- Job: the race of a ball transfer unit. It carries a 25.4 mm load ball on 80 loose 3.175 mm steel balls and passes the load to the table.
- Datum: the table's flat floor, height 0, which has a 10 mm hole on the axis. Nothing may bear there.
- Load ball centre: on the axis, height 17.4 mm. It turns in any direction under 334 N downwards.
- The small balls must circulate and return unloaded. Water must drain at the bottom, and no ball may block it.
- Around it: a housing with a 41.8 mm bore. Four lugs at 90°, 4 mm wide, stand 0.5 mm into the bore with their tops at height 5 mm; they must catch the cup.
- Above: a roof whose 30° conical underside rests on the cup at radius 19.6 mm, height 15.0 mm.
- Dusty, sometimes wet. No grinding available.
- 200,000 a year.

The load has to reach the floor away from the central hole, so the bowl's rim folds over and comes down as a skirt. All of it is one pressing of 1.5 mm DC01, case hardened against denting, then zinc plated.

The bowl's radius is 12.7 + 3.175 = 15.875 mm up to 52° from the bottom. Beyond that it opens to 24 mm, which frees the returning balls by 0.27 mm at 70°. With no grinding, the bowl is coined to size. A coined flat clears the floor by 0.3 mm.

At the centre a 0.1 mm hollow unloads the ball that would only spin when the load ball turns about the vertical. The drain is a 4 × 1.5 mm slot, since a ball would plug a round hole of that width.

The skirt is 41.65 mm across, leaving 0.15 mm of play for hardening and zinc. Four notches, 6.5 mm wide and 5 mm high, sit on the lugs while the skirt's edge still reaches the floor. The fold's 2.5 mm radius gives the conical roof a round seat.

CAD program (build123d, mm):

```python
"""Cup."""

from math import acos, degrees
from build123d import *

BALL_D = 25.4
BALL_Z = 17.4
SUPPORT_D = 3.175  # 1/8 inch
HOUSING_T = 0.9
BODY_D = 43.6
BORE_R = BODY_D / 2 - HOUSING_T
CUP_T = 1.5
SKIRT_PLAY = 0.15  # on the diameter, for the scatter of two pressings, the quench and the zinc
SKIRT_D = 2 * BORE_R - SKIRT_PLAY
RACE_R = BALL_D / 2 + SUPPORT_D
RACE_ANGLE = 52  # the loaded zone, in degrees from the bottom
RELIEF_R = 24  # above that the bowl opens, so the balls run back unloaded along the rim
FOLD_R = 2.5  # outside of the fold from bowl to skirt
DIMPLE_R, DIMPLE_DEPTH = 6, 0.1  # coined hollow that unloads a ball at dead centre
FLOOR_GAP = 0.3  # under a flat coined on the back of the bowl
DRAIN_L, DRAIN_W = 4, 1.5  # a slot: support balls roll across it and cannot shut it
NOTCHES = 4  # in the skirt's edge, for the housing's lugs
NOTCH_W, NOTCH_H, NOTCH_R = 6.5, 5, 1
RACE_CENTRE = Vector(0, BALL_Z)
RELIEF_CENTRE = RACE_CENTRE + Vector(0, RELIEF_R - RACE_R).rotate(Axis.Z, RACE_ANGLE)
RIM_LEAN = degrees(acos((SKIRT_D / 2 - FOLD_R - RELIEF_CENTRE.X) / (RELIEF_R + FOLD_R)))
FOLD_CENTRE = RELIEF_CENTRE + Vector(RELIEF_R + FOLD_R, 0).rotate(Axis.Z, -RIM_LEAN)


def drawn_cup():
    """The cup as it leaves the draw die: a dimpled bowl of two radii, folded over into a skirt."""
    with BuildPart() as shell:
        with BuildSketch(Plane.XZ):
            with BuildLine():
                for depth in (0, CUP_T):  # upper and lower face of the sheet
                    CenterArc(RACE_CENTRE, RACE_R + depth, -90, RACE_ANGLE)
                    CenterArc(RELIEF_CENTRE, RELIEF_R + depth, RACE_ANGLE - 90, 90 - RACE_ANGLE - RIM_LEAN)
                    fold = CenterArc(FOLD_CENTRE, FOLD_R - depth, 0, 180 - RIM_LEAN)
                    Line(fold @ 0, (SKIRT_D / 2 - depth, 0))
                PolarLine((0, BALL_Z - RACE_R), CUP_T, -90)
                PolarLine((SKIRT_D / 2, 0), CUP_T, 180)
            make_face()
        revolve(axis=Axis.Z)
        Cylinder(RACE_R, 2 * FLOOR_GAP, mode=Mode.SUBTRACT)
        with Locations((0, 0, BALL_Z - RACE_R - DIMPLE_DEPTH + DIMPLE_R)):
            Sphere(DIMPLE_R, mode=Mode.SUBTRACT)
    return shell.part


with BuildPart() as cup:
    add(drawn_cup())
    with BuildSketch():
        SlotOverall(DRAIN_L, DRAIN_W)
    extrude(amount=BALL_Z, mode=Mode.SUBTRACT)
    with BuildSketch(*[place * Plane.YZ.location for place in PolarLocations(BORE_R, NOTCHES)]):
        RectangleRounded(NOTCH_W, 2 * NOTCH_H, NOTCH_R)
    extrude(amount=-2 * CUP_T, mode=Mode.SUBTRACT)

result = cup.part
```
